- The part carries the three planets of a 5:1 gearbox and drives a customer's pulley or pinion at 600 rpm, both ways.
- Datum: the gearbox's mounting face.
- Pulley: needs a 14 mm shaft ending 35 mm ahead, with a 5 mm key.
- Bearings: two angular contact, 17 x 35 x 10 mm, back to back, from 2.5 mm ahead to 7.5 mm behind and from 9.5 to 19.5 mm behind. Preload is set from the front.
- Planets: 17.4 mm across, 12 mm wide, a 0.5 mm washer each side, centred 30.5 mm behind. Their pins, 7.02 x 20 mm, sit 13.5 mm from the axis.
- Sun gear: 12 mm across, enters from the rear and needs an end stop 23 mm behind.
- Room behind the bearings: 41 mm across, to 42 mm behind.
- Loads: 50 Nm in an emergency stop; 450 N sideways, 22.5 mm ahead; 430 N along the axis.
- Runs in grease; the front end meets dust and oil. 1,500 a year.

Shaft and planet carrier are one piece, so no joint between them has to pass 50 Nm.

The keyway, 3 mm deep, leaves an 11 mm circle. Its shear is 16 x 50,000/(π x 11³) = 190 MPa, close to where S355 steel yields in a bar over 40 mm (0.58 x 335 = 194 MPa). Hence tempered 42CrMo4, turned, milled and ground.

The journals are 17.01 mm, a light press in the bearings. A 19.5 mm shoulder stops the rear one and still clears the pin holes. A circlip groove ahead of the front one leaves room for a 0.5 mm shim, changed from the front to set preload.

The 40 mm carrier has three windows 13.2 mm high, giving planet and washers 0.2 mm of play. They are 22 mm wide so that their 3 mm corners clear the planets. Both walls are 3.4 mm thick and hold each pin: 50/(3 x 0.0135 x 2) = 617 N on 7 x 3.4 mm is 26 MPa. A 14 mm bore lets the sun in, and its floor is the stop.

The front end has a grinding centre and an M5 thread.

CAD program (CadQuery, mm):

```python
"""Output shaft."""

from math import radians, tan
import cadquery as cq

EDGE = 0.5
GRIP = 0.01  # a bearing on its k5 journal
SHIM_T = 0.5  # each is picked at assembly by its measured thickness, to 0.01
CORE = {4: 3.3, 5: 4.2}  # tap drills
TAP_ROOM = 2.5  # drilled beyond a thread
OUTPUT_BEARING = (17, 35, 10)  # two 7003A back to back, preloaded to 150 N; at 30 degrees their load centres lie 27 apart
FRONT_BEARING_AT = -2.5
REAR_BEARING_AT = 9.5
SHAFT_CLIP = (16.2, 1.1, 1, 2.3, 3.8, 1.7, 3.3)  # DIN 471 17 x 1
SHAFT_D, SHAFT_END, SHAFT_SHOULDER = 14, -35, -6
KEYWAY_W, KEYWAY_L, KEYWAY_DEPTH = 5, 20, 3  # DIN 6885 for a shaft of 14
KEYWAY_AT = SHAFT_END + 2.5 + KEYWAY_L / 2
END_THREAD, END_SINK = 5, 7  # a tapped centre hole
END_TAP = 12.5
OUTPUT_SHIM_AT = FRONT_BEARING_AT - SHIM_T  # sets the bearings' preload, and is changed with pliers
OUTPUT_CLIP_AT = OUTPUT_SHIM_AT - SHAFT_CLIP[2]  # it bears on the groove's outer wall
JOURNAL_END = REAR_BEARING_AT + OUTPUT_BEARING[2]
MODULE = 0.6
SUN_TEETH, PLANET_TEETH, PLANETS = 18, 27, 3
ORBIT = MODULE * (SUN_TEETH + PLANET_TEETH) / 2
GEAR_MID = 30.5
CAGE_D = 40
CAGE_L = 20
CAGE_SHOULDER_D = 19.5  # the abutment of a 7003; the pin holes pass it
CAGE_START, CAGE_END = GEAR_MID - CAGE_L / 2, GEAR_MID + CAGE_L / 2
CAGE_BORE, CAGE_FLOOR = 14, 23  # room for the sun
WINDOW_W, WINDOW_H, WINDOW_R, WINDOW_FLOOR = 22, 13.2, 3, 3
PIN_HOLE = 7


def rod(d, z0, z1):
    """A cylinder on the z axis, between two heights."""
    return cq.Workplane("XY", origin=(0, 0, z0)).circle(d / 2).extrude(z1 - z0)


def tapped(d, depth):
    """The cutter of a blind tapped hole, up from the origin."""
    core, bottom = CORE[d] / 2, depth + TAP_ROOM
    return (
        cq.Workplane("XZ")
        .polyline([(0, 0), (d / 2, 0), (d / 2, depth), (core, depth), (core, bottom), (0, bottom + core / tan(radians(70)))])
        .close()
        .revolve(360, (0, 0, 0), (0, 1, 0))
    )


def keyway(shaft_d, at, length, width, depth):
    """The cutter of a closed keyway on the +x side of a shaft."""
    plane = cq.Plane(origin=(shaft_d / 2 - depth, 0, at), xDir=(0, 0, 1), normal=(1, 0, 0))
    return cq.Workplane(plane).slot2D(length, width).extrude(depth)


journal, (groove_d, groove_w) = OUTPUT_BEARING[0] + GRIP, SHAFT_CLIP[:2]
shaft = (
    rod(SHAFT_D, SHAFT_END, SHAFT_SHOULDER).faces("<Z").edges().chamfer(EDGE)
    .union(rod(journal, SHAFT_SHOULDER, OUTPUT_CLIP_AT).faces("<Z").edges().chamfer(EDGE))
    .union(rod(groove_d, OUTPUT_CLIP_AT, OUTPUT_CLIP_AT + groove_w))
    .union(rod(journal, OUTPUT_CLIP_AT + groove_w, JOURNAL_END))
    .union(rod(CAGE_SHOULDER_D, JOURNAL_END, CAGE_START))
    .union(rod(CAGE_D, CAGE_START, CAGE_END).edges("%CIRCLE").chamfer(EDGE))
    .cut(rod(CAGE_BORE, CAGE_FLOOR, CAGE_END))
)

shaft = shaft.cut(tapped(END_THREAD, END_TAP).translate((0, 0, SHAFT_END)))
sink = (
    cq.Workplane("XZ", origin=(0, 0, SHAFT_END))
    .polyline([(0, 0), (END_SINK / 2, 0), (0, END_SINK / 2 / tan(radians(30)))])
    .close()
    .revolve(360, (0, 0, 0), (0, 1, 0))
)
shaft = shaft.cut(sink)  # centre for grinding
shaft = shaft.cut(keyway(SHAFT_D, KEYWAY_AT, KEYWAY_L, KEYWAY_W, KEYWAY_DEPTH))

pins = (
    cq.Workplane("XY", origin=(0, 0, CAGE_START))
    .polarArray(ORBIT, 0, 360, PLANETS)
    .circle(PIN_HOLE / 2)
    .extrude(CAGE_L)
)
shaft = shaft.cut(pins)

window = (
    cq.Workplane("XY")
    .box(CAGE_D / 2, WINDOW_W, WINDOW_H, centered=(False, True, True))
    .edges("|X")
    .fillet(WINDOW_R)
    .translate((WINDOW_FLOOR, 0, GEAR_MID))
)
for k in range(PLANETS):
    shaft = shaft.cut(window.rotate((0, 0, 0), (0, 0, 1), 360 * k / PLANETS))

result = shaft
```
